- Closes the gear and motor housing in the hand of a robot arm, and carries fittings on both faces.
- Datum: the wrist axis; x toward the claw, y across.
- Housing rim: from x = -48 to 120, y = ±45, rear corners R20. M3 threads at x = -14, 40 and 90, y = ±41. A gasket lies between.
- At x = 120 the cover meets the flat back of the hand's nose, whose gear room opens there up to 0.8 mm above the cover's inner face.
- Inside hangs a circuit board on four M3 screws, at x = -28 and 4, y = ±28. They are 12 mm long and pass through the 1.6 mm board and 6 mm spacers.
- Outside sits an accessory rail on two M4 screws at (37, 6) and (87, 6), which reach 4 mm beyond the rail's foot.
- Rain, and knocks against whatever the hand reaches into.
- 40 a year.

Nothing here needs depth, so the cover is a flat plate. Its thickness comes from the rail: the M4 screws reach 4 mm past its foot, and 4 mm of sheet gives them nearly six full threads without nuts inside. The board's M3 screws are too long for it: past 7.6 mm of board and spacer they reach 4.4 mm, and their tips stand 0.4 mm out of the outer face. They must be changed for 10 mm ones, which keep 2.4 mm of thread, enough for a light board.

I laser-cut it from 5052 sheet, tap the six holes for the fittings and coat it. These holes run right through, so thread locker on their screws has to keep the rain out. The outline repeats the rim, with R20 at the rear and square corners in front, where it closes against the nose. The gasket does not seal that edge: it needs a bead of sealant, on the 3.2 mm that lie above the gear room. Six 3.4 mm holes take the rim's screws and leave 2.3 mm to the edge.

With the board on the cover, removing six screws brings out the plate and its electronics together, once the sealant in front is cut and the leads are unplugged. The plate goes back with a fresh bead. A milled lid with bosses would do the same for more machine time.

CAD program (OpenSCAD, mm):

```openscad
// Hand cover.

$fn = 96;
eps = 0.01;

clear_3 = 3.4;
twin_board = [64, 40];
board_edge = 4;
rail_screws = [[-25, 0], [25, 0]];
hand_rail_at = [62, 6];
hand_rear = -48;
hand_front = 120;
hand_half = 45;
hand_corner_r = 20;
hand_cover_t = 4;
hand_screws = [for (x = [-14, 40, 90], s = [-1, 1]) [x, s * 41]];
hand_board_at = [-12, 0];

function corners(dx, dy) = [for (i = [-1, 1], j = [-1, 1]) [i * dx, j * dy]];

function board_holes(board) =
    corners(board[0] / 2 - board_edge, board[1] / 2 - board_edge);

module holes(d, z0, z1, points) {
    for (p = points)
        translate([p[0], p[1], z0 - eps])
            cylinder(d = d, h = z1 - z0 + 2 * eps);
}

module hand_outline() {
    hull() {
        for (s = [-1, 1])
            translate([hand_rear + hand_corner_r, s * (hand_half - hand_corner_r)])
                circle(r = hand_corner_r);
        translate([hand_rear + hand_corner_r, -hand_half])
            square([hand_front - hand_rear - hand_corner_r, 2 * hand_half]);
    }
}

module cover() {
    difference() {
        linear_extrude(height = hand_cover_t)
            hand_outline();
        holes(clear_3, 0, hand_cover_t, hand_screws);
        translate(hand_rail_at)
            holes(4, 0, hand_cover_t, rail_screws);
        translate(hand_board_at)
            rotate(90)
                holes(3, 0, hand_cover_t, board_holes(twin_board));
    }
}

cover();
```
